Needed: 300 a year of a balance weight for a small crank that drives a knife at up to 5,000 rpm. Datum: the crank pin's axis, at the outer face of the connecting rod bearing's inner ring.
- The crank's axis lies 2.5 mm from the pin's.
- Pin: 9.98 mm, ending 7.2 mm out from the datum. Its key is 3 mm wide and 6 mm long, centred 3.3 mm out, on the side away from the crank's axis, and reaches 6.2 mm from the pin's axis.
- The weight must press on the inner ring only, between 12.6 and 17 mm diameter. The rod's 34 mm eye stands 1 mm proud of the ring.
- A 15 mm washer clamps the weight 9 mm out from the datum with about 6 kN; its 9.6 mm spigot enters the bore by 1.5 mm.
- Unbalance about the crank's axis: at least 320 g mm, opposite the pin.
- Everything turns within 24 mm of the crank's axis.

With 9 mm of length and 24 mm of radius, density matters. Aluminium would need about three times the thickness for the same moment, so I use C45 steel, milled from flat bar and zinc plated, with the keyway broached.

The weight is half a disc of 22 mm radius about the crank's axis, 7 mm thick. A hub of 9 mm radius goes round the pin. After taking off the hub's own pull on the wrong side, about 350 g mm remain. At 5,000 rpm that is a force of 0.00035 x 524² = 96 N.

A boss 15.5 mm across and 2 mm high meets the bearing's inner ring and keeps the disc 1 mm clear of the rod. It touches the ring over about 64 mm², so the 6 kN clamp presses there with about 94 MPa. The keyway runs right through, so the weight slides on from the end, and it clears the top of the key by 0.2 mm.

The part in CadQuery (millimetres):

```python
"""Counterweight. Origin on the crank pin, at the big end's inner ring."""

import math

import cadquery as cq

THROW = 2.5
WEIGHT_KEY = (3, 6, 1.8)
PIN_D = 10
PIN_SHOULDER = 15.5
WEIGHT_R = 22
WEIGHT_HUB_R = 9
WEIGHT_T = 7
WEIGHT_BOSS = 2
WEIGHT_KEYWAY = PIN_D / 2 + 1.4

hub_y = math.sqrt(WEIGHT_HUB_R**2 - THROW**2)

weight = (
    cq.Workplane("XY")
    .workplane(offset=WEIGHT_BOSS)
    .moveTo(-THROW, WEIGHT_R)
    .threePointArc((-THROW - WEIGHT_R, 0), (-THROW, -WEIGHT_R))
    .lineTo(-THROW, -hub_y)
    .threePointArc((WEIGHT_HUB_R, 0), (-THROW, hub_y))
    .close()
    .extrude(WEIGHT_T)
    .edges("|Z")
    .fillet(3.5)
)
weight = weight.union(cq.Workplane("XY").circle(PIN_SHOULDER / 2).extrude(WEIGHT_BOSS))
weight = (
    weight.faces("<Z")
    .workplane(origin=(0, 0, 0))
    .hole(PIN_D)
    .faces("<Z")
    .edges(cq.selectors.RadiusNthSelector(0))
    .chamfer(0.3)
)
weight = weight.cut(
    cq.Workplane("XY").box(
        WEIGHT_KEYWAY, WEIGHT_KEY[0], WEIGHT_BOSS + WEIGHT_T, centered=(False, True, False)
    )
)

result = weight
```
